Background: a wooden knob spins on the end of a coffee grinder's crank, and this part is its axle. Datum: the crank arm's top face.
- The arm is hardened steel, 2.5 mm thick, with a 4.2 mm hole.
- The knob is 29.4 mm tall with a straight 5.5 mm bore. It must turn freely, with about 0.5 mm of end play, and never come off.
- The hand pushes sideways with up to 50 N at the knob's widest part, 19 mm above the arm.
- The joint to the arm is permanent and must not work loose.
- The top end shows and touches the palm, so it has to be smooth.
- The arm's underside has free space of several millimetres.
- Quantity: 20,000 a year, used dry.

A headed pin with a riveted foot does everything in one piece. It is cold-headed from soft C10C wire, because the foot must spread without cracking; the arm is hard and keeps its hole. Heading also wastes almost no metal at this volume.

The body is 5 mm across, which gives the knob 0.5 mm of running play. Its shoulder stands on the arm and sets the length at 29.9 mm, so riveting can't pinch the knob: the 0.5 mm of end play is built in. The domed head is 6.6 mm across, wider than the bore, with rounded edges for the palm.

The foot starts at 4 mm, swells to fill the 4.2 mm hole and is upset to 5.4 mm underneath. It is the weakest section: 50 × 19/(π × 4.2³/32) = 130 MPa, which soft steel bears. The pin is blackened before it is fitted.

The model, in FreeCAD:

```python
"""Knob pin. As riveted, its foot swollen to fill the hole; z = 0 at the shoulder that stands on the arm."""

import math

import FreeCAD as App
import Part
from FreeCAD import Vector

CRANK_T = 2.5
KNOB_H = 29.4
KNOB_PLAY = 0.5
PIN_D, PIN_HOLE, PIN_HEAD_D, PIN_HEAD_H = 5, 4.2, 6.6, 2.2
PEEN_D, PEEN_H = 5.4, 0.8
PIN_L = KNOB_H + KNOB_PLAY
PIN_ABOVE_ARM = [(PIN_D / 2, 0), (PIN_D / 2, PIN_L), (PIN_HEAD_D / 2, PIN_L, 0.3), (PIN_HEAD_D / 2, PIN_L + 1, 0.8),
                 (1.8, PIN_L + PIN_HEAD_H, 4), (0, PIN_L + PIN_HEAD_H)]


def turned(rows):
    """A solid of revolution about Z, from rows of (x, z, corner radius)."""
    points = [Vector(row[0], 0, row[1]) for row in rows]
    edges = []
    last = points[0]
    for i in range(1, len(rows)):
        corner = points[i]
        if len(rows[i]) == 3:
            radius = rows[i][2]
            back = (points[i - 1] - corner).normalize()
            ahead = (points[(i + 1) % len(points)] - corner).normalize()
            half = back.getAngle(ahead) / 2
            setback = radius / math.tan(half)
            start = corner + back * setback
            middle = corner + (back + ahead).normalize() * (radius / math.sin(half) - radius)
            stop = corner + ahead * setback
            edges.append(Part.LineSegment(last, start).toShape())
            edges.append(Part.Arc(start, middle, stop).toShape())
            last = stop
        else:
            edges.append(Part.LineSegment(last, corner).toShape())
            last = corner
    edges.append(Part.LineSegment(last, points[0]).toShape())
    profile = Part.Face(Part.Wire(edges))
    return profile.revolve(Vector(0, 0, 0), Vector(0, 0, 1), 360)


end = -CRANK_T - PEEN_H

result = turned([(0, end), (PEEN_D / 2, end, 0.6), (PEEN_D / 2, -CRANK_T), (PIN_HOLE / 2, -CRANK_T), (PIN_HOLE / 2, 0), *PIN_ABOVE_ARM])
Part.show(result)
```
